- Job: close the underside of a servo case, hold its circuit board and let the lead out.
- Datum: middle of the outside floor, z up, mm.
- Case above: outline 40.1 x 19.9 at the seam, z 11.2; its socket is 1.3 deep and starts 1.05 inside the outline. A gasket lies in the seam.
- Four 2 x 32 screws from below at (±17.4, ±7.3), heads Ø3.8 x 1.65, each with an O-ring of 0.5 cord. Their threaded holes run from z 28.8 to 36.8.
- Motor Ø17.1 at x 5.55, down to z 2.6; its rear boss and solder tabs go on through the board to z 1.5.
- Board 34.2 x 14.9 x 0.8, from x −17.6 to 16.6, underside z 1.8, its four corners cut away beyond x ±13.75 and y ±3.65, pressed up against posts at (−12.6, ±6.7).
- Lead: three 1.3 cores side by side, leaving at +x, z 9.95, in a rubber grommet 7 wide, 5.2 high and 1.25 thick, with a nose round the lead on its outer face, 5.2 wide, 2.7 high and 0.8 long, which also carries the gasket across the lead's way out.
- Rain and mud. 200,000 a year.

The cover is a shallow tray, moulded in glass-filled nylon with a 1.2 mm floor. The motor sets the side walls: scalloped round the can, they keep about 1.2 mm. The 1.3 mm spigot is left out there, as less than 0.1 mm of it would remain.

Screw seats at z 3.7 put the screw tips at z 35.7, which gives 6.9 mm in the thread, point included, and 1.1 mm to spare. The heads lie in 4 mm counterbores inside corner notches. A 0.4 mm recess under each head squeezes the 0.5 mm O-ring by a fifth.

Two pads 0.6 mm high hold the board against the posts. The lead's window, 5 x 2.5 mm, is open at the rim, so the cover slides over the grommet and the mould needs no slide. The pocket behind it is 6.6 mm wide and grips the 7 mm grommet. A small notch in the opposite rim takes a blade for opening.

The model, in CadQuery:

```python
"""Bottom cover."""

import math
import cadquery as cq

CASE_L, CASE_W, CASE_R = 40.4, 20.2, 1.4
COVER_H = 11.2
MIDDLE_H = 16.3
SEAM_H = COVER_H + MIDDLE_H
DRAFT, COVER_DRAFT = 0.5, 1
EDGE_R = 0.5
BLEND_R = 0.3
SEAM_BREAK = 0.15
WALL = 1.2
LIP_WALL = 2
LIP_INSET = 1.15
LIP_H = 1.3
SPIGOT_GAP = 6.5  # the spigot is left out where the motor comes close to the wall
ROOM_R, FLOOR_R = 0.5, 0.3  # inside corners
WAIST = MIDDLE_H * math.tan(math.radians(DRAFT))  # how far the lower seam lies inside the upper one
OUTPUT_X = -10.1
SCREW_X, SCREW_Y = 17.4, 7.3
NOTCH_R, NOTCH_DEPTH, HEAD_BORE = 2.4, 1.7, 4
HEAD_SEAT_H = 3.7
WINDOW_W, WINDOW_H = 5, 2.5
PRY_W, PRY_H, PRY_DEPTH = 0.8, 0.7, 0.3
DIMPLE_D, DIMPLE_DEPTH, GATE_D = 2.6, 0.3, 1.1
SCREW_CLEAR = 2.2
POST_R = 2  # corner posts round the screws
SCREW_RING_BORE = 3.2
SCREW_RING_DEPTH = 0.4
STAGES = {1: (0.3, 10, 25, 1.21), 2: (0.3, 13, 53, 1.21), 3: (0.3, 15, 51, 1.21), 4: (0.3, 14, 52, 3.04), 5: (0.5, 12, 32, 4.5)}
CENTRES = {n: m * (pinion + wheel) / 2 for n, (m, pinion, wheel, _) in STAGES.items()}
CENTRE_PIN_X = OUTPUT_X + CENTRES[5]
SIDE_PIN_X = CENTRE_PIN_X + CENTRES[4]
MOTOR_X = SIDE_PIN_X - CENTRES[1]
PLATE_Z = -6.9
RIB_T = 0.9
MOTOR_D = 17.1
MOTOR_L = 18
MOTOR_ROOM_D = MOTOR_D + 0.2
BOARD_T = 0.8
BOARD_TOP_H = SEAM_H + PLATE_Z - MOTOR_L  # the board lies against the motor's brush cap and two posts of the middle case
BOARD_H = BOARD_TOP_H - BOARD_T
BOARD_POST_D = 1.8
BOARD_POST_X = -12.6
BOARD_POST_Y = 6.7
GROMMET_W = 7
GROMMET_T = 1.25
GROMMET_H = 5.2
GROMMET_SQUEEZE = 0.2
GROMMET_X = CASE_L / 2 - WAIST - LIP_INSET - GROMMET_T
BOARD_POSTS = [(BOARD_POST_X, side * BOARD_POST_Y) for side in (-1, 1)]
SCREW_PLACES = [(sx * SCREW_X, sy * SCREW_Y) for sx in (-1, 1) for sy in (-1, 1)]


def level(z, x=0):
    return cq.Workplane("XY", origin=(x, 0, z))


def outline(inset):
    """The case's plan, set in from the upper seam."""
    return (
        cq.Sketch()
        .rect(CASE_L - 2 * inset, CASE_W - 2 * inset)
        .vertices()
        .fillet(max(CASE_R - inset, EDGE_R))
    )


def corners(radius, height):
    """Four rounded squares that run from the case screws out past the corners."""
    return (
        level(0)
        .rarray(2 * SCREW_X + 10, 2 * SCREW_Y + 10, 2, 2)
        .rect(10 + 2 * radius, 10 + 2 * radius)
        .extrude(height)
        .edges("|Z")
        .fillet(radius)
    )


def room_plan(inset, z, post, corner_r):
    """The plan of the hollow inside a wall, less the corner posts."""
    x, y = CASE_L / 2 - inset, CASE_W / 2 - inset
    post_x, post_y = SCREW_X - post, SCREW_Y - post
    quarter = [
        (x, post_y - corner_r),
        (x - corner_r, post_y),
        (SCREW_X, post_y),
        (post_x, SCREW_Y),
        (post_x, y - corner_r),
        (post_x - corner_r, y),
    ]
    points = (
        quarter
        + [(-px, py) for px, py in reversed(quarter)]
        + [(-px, -py) for px, py in quarter]
        + [(px, -py) for px, py in reversed(quarter)]
    )
    plan = level(z).moveTo(*points[-1])
    for start, end in zip(points[::2], points[1::2]):
        plan = plan.lineTo(*start).tangentArcPoint(end, relative=False)
    return plan.close().val()


def room(inset, bottom, top, post=POST_R, plan_z=0):
    """The hollow between two levels, true to its plan at plan_z, its sides leaning in towards the floor."""
    sections = []
    for z in (bottom, top):
        lean = (plan_z - z) * math.tan(math.radians(DRAFT))
        sections.append(room_plan(inset + lean, z, post + lean, ROOM_R - lean))
    return cq.Workplane(obj=cq.Solid.makeLoft(sections, True))


def flared(x, z, length, width, height, angle):
    """A rectangular prism that widens upwards by the angle on every side."""
    spread = 2 * height * math.tan(math.radians(angle))
    return (
        level(z, x)
        .rect(length, width)
        .workplane(offset=height)
        .rect(length + spread, width + spread)
        .loft(ruled=True)
    )


def is_blended(edge):
    """The edges round the notches and the underside, but not the roots of the notches."""
    if edge.BoundingBox().zmax >= NOTCH_DEPTH + 0.01:
        return False
    c = edge.Center()
    root = c.z > NOTCH_DEPTH - 0.01 and abs(c.x) < SCREW_X + NOTCH_R - EDGE_R and abs(c.y) < SCREW_Y + NOTCH_R - EDGE_R
    return not root


# shell with a notch for a screw at each corner
cover = (
    level(COVER_H)
    .placeSketch(outline(WAIST))
    .extrude(-COVER_H, taper=COVER_DRAFT)
    .cut(corners(NOTCH_R, NOTCH_DEPTH))
)
cover = cover.edges().filter(is_blended).fillet(BLEND_R)

# spigot for the middle case, and the room for the board
spigot = (
    level(COVER_H)
    .placeSketch(outline(WAIST + LIP_INSET))
    .extrude(LIP_H)
    .faces(">Z")
    .edges()
    .chamfer(SEAM_BREAK)
)
shoulder_h = HEAD_SEAT_H + WALL
upper_room = room(WAIST + LIP_WALL, shoulder_h, COVER_H + LIP_H)
inset = WAIST + LIP_WALL + (COVER_H + LIP_H - shoulder_h) * math.tan(math.radians(DRAFT))
lower_room = (
    room(inset, WALL, shoulder_h, NOTCH_R + RIB_T, plan_z=shoulder_h)
    .faces("<Z")
    .edges()
    .fillet(FLOOR_R)
)
cover = cover.union(spigot).cut(upper_room).cut(lower_room)

# the motor's room in both side walls, and the pads that hold the board against the middle case's posts
motor_room = (
    level(BOARD_TOP_H, MOTOR_X)
    .circle(MOTOR_ROOM_D / 2)
    .extrude(COVER_H + LIP_H - BOARD_TOP_H, taper=-DRAFT)
)
spigot_gap = level(COVER_H, MOTOR_X).box(SPIGOT_GAP, CASE_W, LIP_H, centered=(True, True, False))
pads = (
    level(WALL)
    .pushPoints([(x, y + math.copysign(EDGE_R, y)) for x, y in BOARD_POSTS])
    .rect(BOARD_POST_D, BOARD_POST_D + 2 * EDGE_R)
    .extrude(BOARD_H - WALL)
)
cover = cover.cut(motor_room).cut(spigot_gap).union(pads)

# counterbores
head_bores = (
    level(NOTCH_DEPTH)
    .pushPoints(SCREW_PLACES)
    .circle(HEAD_BORE / 2)
    .extrude(HEAD_SEAT_H - NOTCH_DEPTH)
)
ring_bores = (
    level(NOTCH_DEPTH)
    .pushPoints(SCREW_PLACES)
    .circle(SCREW_RING_BORE / 2)
    .extrude(HEAD_SEAT_H + SCREW_RING_DEPTH - NOTCH_DEPTH)
)
clearances = (
    level(HEAD_SEAT_H)
    .pushPoints(SCREW_PLACES)
    .circle(SCREW_CLEAR / 2)
    .extrude(COVER_H + LIP_H - HEAD_SEAT_H, taper=-DRAFT)
)
cover = cover.cut(head_bores).cut(ring_bores).cut(clearances)

# window for the lead with the grommet's pocket behind it, and the pry notch opposite
window = flared(CASE_L / 2, COVER_H - WINDOW_H, 2 * LIP_WALL, WINDOW_W, WINDOW_H + LIP_H, COVER_DRAFT)
pocket = flared(
    GROMMET_X + GROMMET_T / 2,
    COVER_H + LIP_H - GROMMET_H + 2 * GROMMET_SQUEEZE,
    GROMMET_T,
    GROMMET_W - 2 * GROMMET_SQUEEZE,
    GROMMET_H,
    DRAFT,
)
pry_notch = level(COVER_H - PRY_H, WAIST - CASE_L / 2).box(2 * PRY_DEPTH, PRY_W, PRY_H, centered=(True, True, False))
cover = cover.cut(window).cut(pocket).cut(pry_notch)

# dimple round the gate's pip, which ends level with the surface
cover = cover.cut(level(0).circle(DIMPLE_D / 2).circle(GATE_D / 2).extrude(DIMPLE_DEPTH))

result = cover
```
